Fitters take this cover off a servo motor to reach the resolver, and it keeps dust and spray out at all other times.

Measured rearward from the joint with the rear housing, about the motor axis:

- The housing has a socket of 112 mm, 5.4 mm deep, sealed by a 109 × 1.5 O-ring.
- Four M4 × 14 cap screws at (±32, ±53.5) go into threads that are 7.5 mm deep.
- A plastic shield 60 mm wide reaches 6.5 mm behind the joint and must not be touched.
- The outline follows the housing: 120 mm square, corners cut back to 38.5 mm. The cover may reach 15 mm behind the joint.
- The terminal box stands on top of the motor. Its foam gasket lies on the front 5 mm of the cover's top, so no lever gets in at the joint there.
- It carries no load but handling and the O-ring's grip, which has to be overcome without damage to the seal.
- IP54. The need is 5,000 a year.

Die-cast A380 gives the outline, the hollow inside and the screw recesses in one shot; only the spigot is turned and the holes drilled.

The cover is 11 mm long with a 3 mm rear wall. That makes the inside 8 mm deep and clears the shield by 1.5 mm. The spigot is 111.94 mm in diameter and 5 mm long, and the O-ring sits in a groove 1.3 mm from the joint face, where it is well inside the socket.

Screw heads sink 4.5 mm. The 6.5 mm of metal beneath them lets an M4 × 14 use the full 7.5 mm of thread. Pockets hollow all eight lobes, so that they freeze much like the walls.

An O-ring of this size holds the cover fast after the screws are out. Two notches at the bottom edge, 6.5 mm wide and 1.5 mm high, take a screwdriver at the joint, away from the seal.

The model, in CadQuery:

```python
"""Rear cover.

The joint face lies at z = 0. +Z points forward into the housing, so what the brief measures rearward is negative here; +Y is up."""

import math
import cadquery as cq

FRAME = 120
RELIEF = 38.5  # the corners are cut back to here, for the heads of the mounting bolts
RELIEF_R = 10
EDGE_R = 1.2
COVER_L = 11
DRAFT = 0.75  # outer faces of the die castings
CORE_DRAFT = 2  # the hollow inside and the screw recesses; the lobes' pockets have CAVITY_DRAFT
CAST_R = 1.5  # inner corners
LEAD_IN = 0.5
SPIGOT_D, SPIGOT_L, SPIGOT_PLAY = 112, 5, 0.06
RING_BORE = 107
CAVITY_DRAFT = 1.5
GROOVE_D, GROOVE_W, GROOVE_AT = 109.7, 2, 1.3
LOBE_FAR, LOBE_NEAR = 53.5, 32  # of the eight lobes beside the corner reliefs, the upper and lower four hold the cover screws, at PIN_SPOTS
POCKET_FAR, POCKET_SIDE, POCKET_TIP, POCKET_SLOPE = 57.6, 36, 14.5, 28  # three-cornered pockets keep the lobes' walls even
POCKET_SHORT, POCKET_R = 27.5, 2  # beside a screw, a pocket ends here
COVER_WALL = 3
COVER_SCREW = 4
COVER_SINK_D, COVER_SINK = 8, 4.5
PRY_W, PRY_IN, PRY_H = 6.5, 2.5, 1.5  # two notches underneath, to lever the cover off its O-ring
CLEARANCE = {2.5: 2.9, 3: 3.4, 4: 4.5, 5: 5.5}
CORNERS = [(1, 1), (-1, 1), (-1, -1), (1, -1)]
PIN_SPOTS = [(i * LOBE_NEAR, j * LOBE_FAR) for i, j in CORNERS]


def tan(degrees):
    return math.tan(math.radians(degrees))


def revolved(*corners):
    """A section of (radius, z) corners, revolved about Z."""
    return cq.Workplane("XZ").polyline(corners).close().revolve(360, (0, 0), (0, 1))


def body_outline():
    """The square with relieved corners that every section of the body has."""
    inner = cq.selectors.BoxSelector((-RELIEF - 1, -RELIEF - 1, -1), (RELIEF + 1, RELIEF + 1, 1))
    return (
        cq.Sketch()
        .rect(FRAME, FRAME)
        .rarray(2 * RELIEF + FRAME, 2 * RELIEF + FRAME, 2, 2)
        .rect(FRAME, FRAME, mode="s")
        .reset()
        .vertices(inner)
        .fillet(RELIEF_R)
        .reset()
        .vertices("<X or >X or <Y or >Y")
        .fillet(EDGE_R)
        .reset()
    )


def lobe_pockets(end, depth):
    """Drafted pockets from z = 0 up, in the four lobes at the left and right sides; a quarter turn takes them to the four with cover screws."""
    tip = (POCKET_FAR, POCKET_TIP)
    mouth = (
        cq.Sketch()
        .polygon([tip, (POCKET_FAR, end), (POCKET_FAR - (end - POCKET_TIP) * tan(POCKET_SLOPE), end), tip])
        .vertices()
        .fillet(POCKET_R)
        .reset()
    )
    return (
        cq.Workplane("XY")
        .placeSketch(mouth)
        .extrude(depth, taper=CAVITY_DRAFT)
        .faces(">Z")
        .edges()
        .fillet(0.6)
        .mirror("XZ", union=True)
        .mirror("YZ", union=True)
    )


def cover_inside(z):
    return RING_BORE / 2 - (SPIGOT_L - z) * tan(CORE_DRAFT)


def spigot():
    """The male half of a housing joint, with its O-ring groove, from z = 0 up."""
    r, floor = (SPIGOT_D - SPIGOT_PLAY) / 2, GROOVE_D / 2
    return revolved(
        (cover_inside(0), 0), (r, 0), (r, GROOVE_AT), (floor, GROOVE_AT), (floor, GROOVE_AT + GROOVE_W), (r, GROOVE_AT + GROOVE_W),
        (r, SPIGOT_L - LEAD_IN), (r - LEAD_IN, SPIGOT_L), (RING_BORE / 2, SPIGOT_L),
    )


def pry_notches():
    outline = (
        cq.Sketch()
        .push([(x, -FRAME / 2) for x, _ in PIN_SPOTS[2:]])
        .rect(PRY_W, 2 * PRY_IN)
        .reset()
        .vertices()
        .fillet(1)
        .reset()
    )
    return cq.Workplane("XY", origin=(0, 0, -PRY_H)).placeSketch(outline).extrude(PRY_H + 1, taper=-2 * CORE_DRAFT)


def cover_casting():
    floor = COVER_WALL - COVER_L
    body = (
        cq.Workplane("YX")
        .placeSketch(body_outline())
        .extrude(COVER_L, taper=DRAFT)
        .faces("<Z")
        .edges()
        .fillet(0.8)
    )
    hollow = (
        revolved((0, 0), (cover_inside(0), 0), (cover_inside(floor), floor), (0, floor))
        .faces("<Z")
        .edges()
        .fillet(CAST_R)
    )
    side_pockets = lobe_pockets(POCKET_SIDE, -floor).rotate((0, 0, 0), (0, 1, 0), 180)
    screw_pockets = (
        lobe_pockets(POCKET_SHORT, COVER_L - COVER_SINK - 1)
        .rotate((0, 0, 0), (0, 0, 1), 90)
        .rotate((0, 0, 0), (0, 1, 0), 180)
    )
    recesses = (
        cq.Workplane("XY", origin=(0, 0, -COVER_L))
        .pushPoints(PIN_SPOTS)
        .circle(COVER_SINK_D / 2)
        .extrude(COVER_SINK, taper=CORE_DRAFT)
    )
    return body.cut(hollow).cut(side_pockets).cut(screw_pockets).cut(recesses).cut(pry_notches())


result = (
    cover_casting()
    .union(spigot())
    .copyWorkplane(cq.Workplane("XY"))
    .pushPoints(PIN_SPOTS)
    .hole(CLEARANCE[COVER_SCREW])
)
```
